Datum: elbow axis (crosswise) and the robot's middle plane.

- Job: carries the elbow drive, and the bearing and drive that roll the forearm.
- Elbow drive: bolts to a face 39 left of the middle plane, Ø70 pilot, eight M4 on Ø79. Its gear case is Ø87, and a Ø12 cable bundle rolls round it. Its 54 mm square motor reaches 85 to the right.
- Upper arm: its rim turns against this part at 56.8 left.
- Forearm axis: 90 above the elbow axis, pointing forward. Crossed roller bearing 50 × 66 × 8, its back 86.5 ahead.
- Roll drive: flange Ø74, pilot Ø58, four M4 on Ø66, seated 4 ahead of the elbow axis. Its 40 mm square motor reaches 106 behind.
- Between drive and bearing the bundle, 620 mm from tie to tie, lies coiled round a Ø41 core, and must be reachable for inspection.
- Loads: 273 N m about the elbow axis in a crash; about 50 N m of tilt at the bearing.
- 1,000 a year, IP40.

Two crossing drives and a cable coil have to share one stiff body. A casting does that in one piece: A356, gravity die cast round one sand core, heat treated to T6 and milled in four set-ups.

A round barrel lies on the elbow axis, with a box 106 mm wide above it. A 10 mm bulkhead splits the box. The roll drive bolts to its back, and the coil has the room in front, 96 × 81 mm and 68 long, with rounded corners for the bundle to slide on. A 52 × 46 opening in the left wall gives access to it.

The bearing seat is 0.3 mm shallower than the ring, so the plate screwed over it clamps the ring and not the casting.

The barrel ends at 56 on the left, 0.8 mm from the upper arm's rim. The tail ends 73 behind the axis and leaves the roll motor's end open for its plugs; a separate cover closes it.

CAD program (build123d, mm):

```python
"""Elbow housing."""

import math
from collections import namedtuple
from functools import cache
from types import SimpleNamespace
from build123d import *

ELBOW_Z = 90
DRAFT, STOCK, WALL, CORE_R = 1.5, 2, 5, 3
LEAN = math.tan(math.radians(DRAFT))
LEAD_IN = 0.4
SHIM, CLAMP_GAP = 0.5, 0.3  # thickness of the shims that clamp the rings of a drive's output bearing; the J4 bearing has no shims, and its clamp faces stand open by the gap
DECK_T = 8
ELBOW_FRONT, TAIL_SEAM, ELBOW_W = 99.5, -73, 106
ELBOW_SIDE = [(-68, ELBOW_Z, 45.5), (130, ELBOW_Z, 44.5)]
TAIL_TAPER_X, TAIL_TAPER, TAIL_SCREWS = -30, 4, (78, 77)
BULKHEAD_X, BULKHEAD_T, FRONT_WALL_X, ROOM_H = 4, 10, 82, 79
DRUM_ROWS = [(-82, 59), (0, 63.5), (56, 62)]  # (y, radius) of the J3 barrel
COIL_HATCH = (50, 91)
COIL_OPEN = (52, 46, 10)
COIL_SCREWS = (60, 48)
GUSSET, GUSSET_W = [(0, 0, 57), (66, 62, 16), (0, 62, 16)], 96
BEVEL, BEVEL_R = 11, 7  # bevel on the long edges of elbow and forearm
METRIC = {2: (0.4, 2.4, 3.8, 0, 0, 1.5), 2.5: (0.45, 2.9, 4.5, 4.7, 1.4, 2), 3: (0.5, 3.4, 5.5, 5.7, 1.65, 2.5), 4: (0.7, 4.5, 7, 7.6, 2.2, 3), 5: (0.8, 5.5, 8.5, 9.5, 2.75, 4),
          6: (1, 6.6, 10, 10.5, 3.3, 5), 8: (1.25, 9, 13, 14, 4.4, 6)}
PITCH, CLEAR = ({m: row[k] for m, row in METRIC.items()} for k in (0, 1))
J4_RING = (50, 66, 8)
DOWEL = (4, 12)
HUB_BOSS = 15


class Gear(SimpleNamespace):
    """A strain wave cup set. z runs from the back of its circular spline toward the output."""

    def housed(self):
        self.seat = self.length + 4
        self.back, self.front = self.seat - SHIM, self.seat + self.bearing[2]
        self.rim, self.head, self.face, self.out = self.front + 2, self.front + 5, self.front + 9, self.front + 11
        self.case_d, self.case_pcd = self.od + 13 + self.case_m, self.od + 9
        self.track, self.room_r = (self.case_d + self.gap) / 2, self.case_d / 2 + self.gap
        self.rim_d = self.case_pcd + METRIC[self.case_m][2] + 2.5  # the retainer's rim runs unbroken round its screw heads
        self.out_track = self.rim_d / 2 + 7
        self.groove_d, self.dog_ring = self.case_d - 5, (self.case_d - 7, self.seal + 2)
        self.outer_shim, self.inner_shim = (self.bearing[1] - 0.1, self.bearing[1] - 8, SHIM), (self.bearing[0] + 6, self.bearing[0] + 0.1, SHIM)
        return self

    def but(self, **sizes):
        return Gear(**vars(self) | sizes)


LOOP_ROOM = 108
WINDOW_W = 13
LOOPS = {"J1": (110, 60, -1), "J2": (57, 120, -1), "J3": (405, 280, 1)}  # angle of the tie on the case's side and on the output's side, and the way the legs run
WINDOW, POST_AT = (26, 64), 84  # mm along the track behind a tie
GUTTER_R = 7
SIZE25 = Gear(size=25, od=85, w=10, pcd=75, n=12, m=4, cup=63, length=32, boss=40, boss_t=5, bore=20, boss_pcd=30, boss_n=8, boss_m=6, pins=4, pin_pcd=34, pin_at=22.5, pin_l=16,
              clamp=24, hub=25, shaft=14, key=5, bearing=(50, 80, 13), land=60, seal=70, in_seal=28, out_pcd=44, out_m=6, out_at=(22.5, 45, 0), case_m=5, pilot=32, motor_pcd=70,
              gap=14, pad=(39, 20, 34, 12)).housed()
SIZE20 = Gear(size=20, od=70, w=7.5, pcd=62, n=12, m=3, cup=50.5, length=29, boss=32, boss_t=4, bore=16, boss_pcd=24, boss_n=8, boss_m=5, pins=4, pin_pcd=27, pin_at=22.5, pin_l=16,
              clamp=22, hub=21, shaft=9, key=3, bearing=(40, 65, 10), land=45, seal=55, in_seal=22, out_pcd=34, out_m=5, out_at=(22.5, 45, 0), case_m=4, pilot=24, motor_pcd=60,
              gap=15, pad=(32.5, 10, 17, 10)).housed()
DRIVE_SCREWS = 8
BETWEEN_SCREWS = 180 / DRIVE_SCREWS
J3_Y = 42
J4_CASE = (74, 66, 58)
COIL_ROOM = (96, 81)  # width and height of the cable coil's room
J4_RING_X, RING_PLATE, RING_PCD = 86.5, (82, 61, 7.5), 73  # back of the J4 bearing; the plate that clamps it, and its screws


def polar(r, angle):
    return r * math.cos(math.radians(angle)), r * math.sin(math.radians(angle))


def side(y):
    """The plane at y, on which a point is (x, z)."""
    return Plane.XZ.offset(-y)


def shape(points, radius=0):
    """A closed outline through points, its corners rounded."""
    area = sum(a[0] * b[1] - b[0] * a[1] for a, b in zip(points, points[1:] + points[:1]))
    with BuildSketch() as sketch:
        Polygon(*(points if area > 0 else points[::-1]), align=None)
        if radius:
            fillet(sketch.vertices(), radius)
    return sketch.sketch


def panel(x0, x1, y0, y1, radius=0):
    return shape([(x0, y0), (x1, y0), (x1, y1), (x0, y1)], radius)


def lobed(lobes, inset=0):
    """The outline of arcs and tangents round circles (x, y, r), taken anticlockwise."""
    pairs = list(zip(lobes, lobes[1:] + lobes[:1]))
    normals = [math.degrees(math.atan2(b[1] - a[1], b[0] - a[0]) - math.acos((a[2] - b[2]) / math.dist(a[:2], b[:2]))) for a, b in pairs]
    rim = lambda lobe, angle: Vector(*lobe[:2]) + Vector(*polar(lobe[2] - inset, angle))
    with BuildSketch() as sketch:
        with BuildLine():
            for k, (a, b) in enumerate(pairs):
                start, end = normals[k - 1], normals[k]
                ThreePointArc(rim(a, start), rim(a, start + (end - start) % 360 / 2), rim(a, end))
                Line(rim(a, end), rim(b, end))
        make_face()
    return sketch.sketch


def drum(rows, x=0, z=0):
    """A round body along y through rows (y, radius)."""
    with BuildPart() as body:
        revolve(shape([(0, rows[0][0]), *[(r, y) for y, r in rows], (0, rows[-1][0])]), Axis.Y)
    return Pos(x, 0, z) * Rot(0, 200, 0) * body.part


def column(rows, x=0, y=0):
    """A round body along z through rows (z, radius)."""
    with BuildPart() as body:
        revolve(Plane.XZ * shape([(0, rows[0][0]), *[(r, z) for z, r in rows], (0, rows[-1][0])]), Axis.Z)
    return Pos(x, y, 0) * Rot(0, 0, 180) * body.part


def tube(outside, bore, z0, z1, edge=0):
    with BuildPart() as body:
        revolve(Plane.XZ * panel(bore / 2, outside / 2, z0, z1), Axis.Z)
        if edge:
            chamfer(body.edges().filter_by(GeomType.CIRCLE), edge)
    return body.part


def bevelled(lobes, width, plan, inset=0):
    """A limb with this side view and plan: drafted from its middle plane, its long edges bevelled and rounded."""
    half, crown = width / 2 - inset, width / 2 - BEVEL - 0.4 * inset
    rows = [(crown, inset + crown * LEAN), (half + 1, inset + crown * LEAN + half + 1 - crown)]
    with BuildPart() as limb:
        loft([side(y) * lobed(lobes, drop) for y, drop in [*[(-y, d) for y, d in rows[::-1]], (0, inset), *rows]], ruled=True)
        extrude(shape([(x, y - inset) for x, y in plan] + [(x, inset - y) for x, y in plan[::-1]]), amount=200, both=True, mode=Mode.INTERSECT)
        fillet([e for e in limb.edges() if abs(e.center().Y) > crown - 0.1 and abs(e.tangent_at(0.5).Y) < 0.3 and not (e.geom_type == GeomType.LINE and abs(e.tangent_at(0).Z) > 0.9)], BEVEL_R - inset)
    return limb.part


def rounded(body, radius=CORE_R):
    """The body with the rims of its flat ends rounded, as a core has them."""
    ends = [face for face in body.faces().filter_by(GeomType.PLANE) if any(e.geom_type != GeomType.LINE for e in face.edges())]
    return body.fillet(radius, [edge for face in ends for edge in face.outer_wire().edges()])


def ring(count, pcd, z, start=0):
    return [(*polar(pcd / 2, start + 360 * k / count), z) for k in range(count)]


def case_circle(g, z):
    return ring(DRIVE_SCREWS, g.case_pcd, z)


def case_dowel(g, z):
    return ring(1, g.case_pcd, z, 180 + BETWEEN_SCREWS)


def corners(w, h, z, x=0, y=0):
    return [(x + i * w / 2, y + j * h / 2, z) for i, j in ((1, 1), (-1, 1), (-1, -1), (1, -1))]


def spot(place, *point):
    return tuple(round(v, 4) for v in (place * Pos(*point)).position)


def way(place, *direction):
    return tuple(round(v, 7) for v in (place * Pos(*direction)).position - place.position)


def cutter(holes):
    """The room that one of these holes takes, from its mouth down."""
    r, depth = holes.d / 2, holes.depth
    pointed = lambda r, z: [(r, -z), (0, -z - 0.364 * r)]
    if holes.kind == "tap":
        core = r - PITCH[holes.d] / 2
        below = [(r, -depth), (core, -depth), *pointed(core, depth + 2 * PITCH[holes.d])]
    elif holes.kind == "ream":
        below = [(r, -depth), (r - 0.1, -depth), *pointed(r - 0.1, depth + 0.6)]
    elif holes.kind == "cone":
        below = [(r, -depth), (0, -depth - 0.6 * r)]
    else:
        below = pointed(r, depth) if holes.kind == "drill" else [(r, -depth), (0, -depth)]
    mouth = [(r + LEAD_IN, holes.over), (r + LEAD_IN, 0), (r, -LEAD_IN)] if holes.kind == "seat" else [(r, holes.over), (r, 0)]
    with BuildPart() as room:
        revolve(Plane.XZ * shape([(0, holes.over), *mouth, *below]), Axis.Z)
    return room.part


def sink(table):
    """Cuts each row of holes from the part that is being built."""
    for holes in table:
        room = cutter(holes)
        add([Plane(mouth, z_dir=holes.out).location * room for mouth in holes.mouths], mode=Mode.SUBTRACT)


def arc_slot(r, start, end, width):
    with BuildSketch() as sketch:
        SlotArc(Edge.make_three_point_arc(*(polar(r, a) for a in (start, (start + end) / 2, end))), width)
    return sketch.sketch


def curved(slot):
    with BuildPart() as room:
        extrude(Plane.XY.offset(slot.z0) * arc_slot(slot.r, slot.start, slot.end, slot.width), amount=slot.z1 - slot.z0, dir=UP)
    return slot.place * room.part


def trenched(trench):
    with BuildPart() as room:
        add(tube(trench.outside, trench.bore, trench.z1, trench.z0))
        if trench.gutter:
            fillet(room.faces().sort_by(Axis.Z)[0].outer_wire().edges(), trench.gutter)
    return trench.place * room.part


def moved(place, table):
    return [holes._replace(mouths=[spot(place, *p) for p in holes.mouths], out=way(place, *holes.out)) for holes in table]


Holes = namedtuple("Holes", "name kind mouths out d depth over", defaults=[0.2])
Slot = namedtuple("Slot", "name place r start end width z0 z1")
Trench = namedtuple("Trench", "name place outside bore z0 z1 gutter")
UP = (0, 0, 1)
DOWN = (0, 0, -1)
LEFT = (0, 1, 0)
RIGHT = (0, -1, 0)
BACK = (-1, 0, 0)
TO_LEFT, TO_RIGHT, TO_FRONT = Rot(-90, 0, 0), Rot(90, 0, 0), Rot(0, 90, 0)
J3_AT = Pos(0, J3_Y, 0) * TO_LEFT
J4_AT = Pos(BULKHEAD_X, 0, ELBOW_Z) * TO_FRONT
LOOP_TOP = {"J1": SIZE25.out, "J2": SIZE25.out + HUB_BOSS, "J3": SIZE20.out + HUB_BOSS}  # ends of the cable rooms, along each drive
LOOP_FOOT = {joint: top - LOOP_ROOM for joint, top in LOOP_TOP.items()}


@cache
def elbow_box(inset=0):
    half = ELBOW_W / 2
    return bevelled(ELBOW_SIDE, ELBOW_W, [(TAIL_TAPER_X - 100, half - 100 * math.tan(math.radians(TAIL_TAPER))), (TAIL_TAPER_X, half), (200, half)], inset)


@cache
def elbow_outside():
    (y0, r0), middle, (y1, r1) = DRUM_ROWS
    with BuildPart() as elbow:
        add(elbow_box())
        extrude(shape([(TAIL_SEAM - STOCK, -60), (ELBOW_FRONT + STOCK, -60), (ELBOW_FRONT + 2 * STOCK, 0), (ELBOW_FRONT + STOCK, 60), (TAIL_SEAM - STOCK, 60), (TAIL_SEAM - 2 * STOCK, 0)]), amount=200, mode=Mode.INTERSECT)
        loft([side(y) * lobed(GUSSET, abs(y) * LEAN) for y in (-GUSSET_W / 2 + 6, 0, GUSSET_W / 2)], ruled=True)
        add(drum([(y0 - STOCK, r0), middle, (y1 + STOCK, r1)]).rotate(Axis.Y, 120))
    return elbow.part


def behind(g, angle, sense, distance):
    return angle - sense * math.degrees(distance / g.track)


def tie_holes(r, angle, z, out, d, depth, span=WINDOW_W):
    """A tie passes through both, and is drawn tight from the open side."""
    return Holes("cable tie", "drill", [(*polar(r + k * (span + 0.6 - d) / 2, angle), z) for k in (-1, 1)], out, d, depth)


def case_wall(g, place, joint, room_r, window_w=WINDOW_W, gutter=0):
    """Holes, cable window and cable trench round the pedestal that carries a gear case. The motor flange is the drive's pilot."""
    (tie, _, sense), foot, r = LOOPS[joint], LOOP_FOOT[joint], (g.case_d + window_w + 1) / 2
    holes = [Holes("drive pilot", "seat", [(0, 0, -3)], UP, g.od, DECK_T - foot - 2), Holes("gear case screws", "tap", case_circle(g, -3), UP, g.case_m, 3 * g.case_m),
             Holes("gear case dowel", "ream", case_dowel(g, -3), UP, DOWEL[0], 6.5), tie_holes(r, tie, foot, UP, 5, DECK_T + 1, window_w),
             Holes("cable post", "tap", [(*polar(g.track, behind(g, tie, sense, POST_AT)), foot)], UP, 4, DECK_T + 2)]
    window = Slot("cable window", place, r, *(behind(g, tie, sense, d) for d in WINDOW), window_w, foot + gutter / 4, foot - DECK_T - 1)
    return moved(place, holes), [window], Trench("cable trench", place, 2 * room_r, g.case_d, -3, foot, gutter)


def loop_core(g, joint, room_r, mouth, gutter=0):
    """What is cored out of a pedestal, and of the cable room round it."""
    foot, bore, inner, outer = LOOP_FOOT[joint], g.od / 2 - STOCK, g.case_d / 2 + STOCK, room_r - STOCK
    with BuildPart() as core:
        revolve(Plane.XZ * shape([(0, foot - DECK_T - 5), (bore, foot - DECK_T - 5), (bore, STOCK - 3), (inner, STOCK - 3), (inner, foot + STOCK), (outer, foot + STOCK), (outer, mouth), (0, mouth)]), Axis.Z)
        if gutter:
            fillet(core.edges().filter_by(GeomType.CIRCLE).group_by(SortBy.RADIUS)[-1].sort_by(Axis.Z)[0], gutter - STOCK)
    return core.part


ELBOW_CAP_AT = Pos(0, DRUM_ROWS[0][0], 0) * TO_RIGHT
ELBOW_CAP_SCREWS = ring(3, 2 * DRUM_ROWS[0][1] - 11, 0, 90)
TAIL_AT = Plane((TAIL_SEAM, 0, ELBOW_Z), x_dir=RIGHT, z_dir=BACK).location
COIL_COVER_AT = Pos(COIL_HATCH[0], ELBOW_W / 2, COIL_HATCH[1]) * TO_LEFT
J4_RING_Z = J4_RING_X - BULKHEAD_X
J4_FRONT = J4_RING_Z + J4_RING[2]
RING_RECESS = J4_FRONT - CLAMP_GAP
DRUM_HOLES, DRUM_SLOTS, DRUM_TRENCH = case_wall(SIZE20, J3_AT, "J3", SIZE20.room_r)
DRUM_WALL_Y = J3_Y + LOOP_FOOT["J3"] - DECK_T
ELBOW_EARTH = (-37, DRUM_WALL_Y, -12)
ELBOW_HOLES = [
    Holes("cable room", "flat", [(0, DRUM_ROWS[2][0], 0)], LEFT, 2 * SIZE20.room_r, DRUM_ROWS[2][0] - J3_Y + 3), *DRUM_HOLES,
    Holes("earth screw", "tap", [ELBOW_EARTH], RIGHT, 4, 8), *moved(ELBOW_CAP_AT, [Holes("cap screws", "tap", ELBOW_CAP_SCREWS, UP, 3, 7)]),
    *moved(COIL_COVER_AT, [Holes("coil cover screws", "tap", corners(*COIL_SCREWS, 0), UP, 3, WALL + 1.5)]),
    *moved(J4_AT, [Holes("ring plate recess", "flat", [(0, 0, ELBOW_FRONT - BULKHEAD_X)], UP, RING_PLATE[0] + 0.4, ELBOW_FRONT - BULKHEAD_X - RING_RECESS),
                   Holes("J4 ring seat", "seat", [(0, 0, RING_RECESS)], UP, J4_RING[1], J4_RING[2] - CLAMP_GAP), Holes("J4 ring shoulder", "flat", [(0, 0, J4_RING_Z)], UP, RING_PLATE[1], 5.5),
                   Holes("ring plate screws", "tap", ring(12, RING_PCD, RING_RECESS), UP, 3, 8.6)]),
    *moved(TAIL_AT, [Holes("tail cover screws", "tap", corners(*TAIL_SCREWS, 0), UP, 3, 7)]),
    *moved(J4_AT, [Holes("J4 case face", "flat", [(0, 0, -STOCK)], DOWN, J4_CASE[0] + 1, STOCK), Holes("J4 case pilot", "seat", [(0, 0, 0)], DOWN, J4_CASE[2], BULKHEAD_T + 1),
                   Holes("J4 case screws", "tap", ring(4, J4_CASE[1], 0, 45), DOWN, 4, BULKHEAD_T + 2)])]


def octagon(half_w, half_h, bevel, radius):
    quarter = [(half_w, half_h - bevel), (half_w - bevel, half_h)]
    return shape([(i * x, j * y) for i, j in ((1, 1), (-1, 1), (-1, -1), (1, -1)) for x, y in quarter[::i * j]], radius)


@cache
def elbow_room():
    (y0, r0), (_, r1), _ = DRUM_ROWS
    wall_y, half = DRUM_WALL_Y, ELBOW_W / 2 - WALL
    with BuildPart() as tail:
        loft([Plane.YZ.offset(x) * Pos(0, ELBOW_Z) * octagon(w, ROOM_H / 2, 8, 4) for x, w in ((TAIL_SEAM - 8, half - 3.5), (TAIL_TAPER_X, half), (BULKHEAD_X - STOCK, half))], ruled=True)
    with BuildPart() as front:
        extrude(Plane.YZ.offset(BULKHEAD_X + BULKHEAD_T) * Pos(0, ELBOW_Z) * octagon(COIL_ROOM[0] / 2, COIL_ROOM[1] / 2, 9, 9), amount=FRONT_WALL_X - BULKHEAD_X - BULKHEAD_T)
    with BuildPart() as room:
        add(rounded(drum([(y0 - 3 * STOCK, r0 - WALL), (wall_y, r1 - WALL)]), 2))
        extrude(side(GUSSET_W / 2 - WALL) * lobed(GUSSET, WALL + 0.5), amount=GUSSET_W - 6 - 2 * WALL)
        add(drum([(y, SIZE20.room_r + 4) for y in (wall_y, 70)]), mode=Mode.SUBTRACT)
        add([rounded(tail.part), rounded(front.part, GUTTER_R)])
        extrude(Plane.XY.offset(40) * panel(-35, 0, 3 - half, wall_y - 3, 3), amount=16)
        extrude(Plane.YZ.offset(BULKHEAD_X - STOCK) * panel(-50, 50, ELBOW_Z - 38.5, 140), amount=BULKHEAD_T + STOCK, mode=Mode.SUBTRACT)
        add([ELBOW_CAP_AT * column([(-14, 5), (5, 5)], x, y) for x, y, _ in ELBOW_CAP_SCREWS], mode=Mode.SUBTRACT)
        add([TAIL_AT * column([(-14, 6.5), (8, 6.5)], x, y) for x, y, _ in corners(*TAIL_SCREWS, 0)], mode=Mode.SUBTRACT)
        add(J3_AT * loop_core(SIZE20, "J3", SIZE20.room_r, DRUM_ROWS[2][0] + 4 - J3_Y))
        add(J4_AT * column([(z, J4_CASE[2] / 2 - STOCK) for z in (-10, ELBOW_FRONT + 2)]))
    return room.part


def coil_opening():
    length, height, radius = COIL_OPEN
    return panel(-length / 2, length / 2, -height / 2, height / 2, radius)


with BuildPart() as elbow:
    add(elbow_outside())
    add(elbow_room(), mode=Mode.SUBTRACT)
    extrude(panel(TAIL_SEAM, ELBOW_FRONT, DRUM_ROWS[0][0], DRUM_ROWS[2][0]), amount=200, both=True, mode=Mode.INTERSECT)
    add(trenched(DRUM_TRENCH), mode=Mode.SUBTRACT)
    extrude(COIL_COVER_AT * coil_opening(), amount=-WALL - 1, mode=Mode.SUBTRACT)
    sink(ELBOW_HOLES)
    add([curved(slot) for slot in DRUM_SLOTS], mode=Mode.SUBTRACT)

result = elbow.part
```
